Between the side cover and the deck of a tote carrier, a trim piece closes the left edge and covers the frame's top rail. Lengths are from the vehicle's front face, heights from the floor.

- Rail: 38.1 mm square tube, top at 809 mm. The side cover ends at 758 mm.
- In front, a similar trim piece has its top sheet's edge at 12.3 mm and its skirt's inner face at 8.25 mm. Behind, a corner piece begins at 1,600.8 mm.
- M6 screws into the rail's centreline hold the piece at 95, 602.5 and 1,137.5 mm.
- Three transfer lanes stand on it, pressing up to 310 N at each of six places. Their M6 screws pass through at 163.3, 506.7, 698.3, 1,041.7, 1,233.3 and 1,576.7 mm, their 6 mm dowels at 193.65, 728.65 and 1,263.65 mm. The rail alone must locate the lanes.
- 25 needed per year.

It is an angle: a top that lies on the rail and a skirt that hangs down outside it. Laser cutting and one fold in DC01 make it without tooling.

The lanes stand on the top, so I use 3 mm sheet, which stays flat between rail and lane. The top is 38 mm wide, measured from the skirt's outer face, and covers nearly the whole rail. The skirt is 53 mm high and ends 1 mm above the side cover.

The top runs from 12.8 to 1,600.3 mm, which leaves 0.5 mm seams at both ends. The skirt reaches 4 mm further forward, to close the corner behind the front piece's skirt.

Three 7.5 mm holes take the band's own screws. The nine holes for the lanes' screws and dowels are 10 mm, so the band can sit a little off without touching them, and the rail places the lanes.

CAD program (CadQuery, mm):

```python
"""Left band. Drawn upside down: x runs from the front face to the rear, y in from the band's face."""

import cadquery as cq

T_COVER = 1.9
T_BAND = 3.04
T_LUG = 6.35
T_PLATE = 12.7
TUBE = 38.1
SEAM = 0.5
LENGTH = 1700
COVER_Z1 = 758
DECK_Z = 812
FRONT_DEPTH = 65
INSET = T_COVER + T_LUG
BAND_H, BAND_TOP, BAND_CORNER = DECK_Z - COVER_Z1 - 1, 38, 94
WALL_SCREW = 33
LANE_PITCH = 535
LANE_Y = [FRONT_DEPTH + 270 + k * LANE_PITCH for k in range(3)]
DIVIDE_Y = [y + LANE_PITCH / 2 for y in LANE_Y[:2]]
CHEEK_IN = 135
CHEEK_Y = CHEEK_IN + T_PLATE / 2
FOOT_SCREW = 24
FOOT_HOLE = 10
SIDES = (-1, 1)

LANE_SCREW_Y = [y + s * (CHEEK_IN + T_PLATE + FOOT_SCREW) for y in LANE_Y for s in SIDES]
LANE_DOWEL_Y = [y - CHEEK_Y for y in LANE_Y]
WALL_SCREW_Y = FRONT_DEPTH - T_BAND + WALL_SCREW

x0, x1, y = INSET + T_BAND + 1 + SEAM, LENGTH - INSET + T_BAND - BAND_CORNER - SEAM, 2 * T_BAND
wing = T_BAND + 1

# Folded section: the sheet lies flat, the flange stands up at y = 0
band = (
    cq.Workplane("YZ", origin=(x0, 0, 0))
    .moveTo(BAND_TOP, 0)
    .lineTo(y, 0)
    .tangentArcPoint((0, y), relative=False)
    .lineTo(0, BAND_H)
    .lineTo(T_BAND, BAND_H)
    .lineTo(T_BAND, y)
    .tangentArcPoint((y, T_BAND), relative=False)
    .lineTo(BAND_TOP, T_BAND)
    .close()
    .extrude(x1 - x0)
)

# The wing carries the leg on past the bend, to close a corner
band = band.union(
    cq.Workplane("XY", origin=(x0 - wing, 0, y))
    .box(wing, T_BAND, BAND_H - y, centered=False)
)

screw_holes = (
    cq.Workplane("XY")
    .pushPoints([(x, TUBE / 2 + T_BAND) for x in (WALL_SCREW_Y, *DIVIDE_Y)])
    .circle(7.5 / 2)
    .extrude(T_BAND)
)
foot_holes = (
    cq.Workplane("XY")
    .pushPoints([(x, TUBE / 2 + T_BAND) for x in LANE_SCREW_Y + LANE_DOWEL_Y])
    .circle(FOOT_HOLE / 2)
    .extrude(T_BAND)
)

result = band.cut(screw_holes).cut(foot_holes)
```
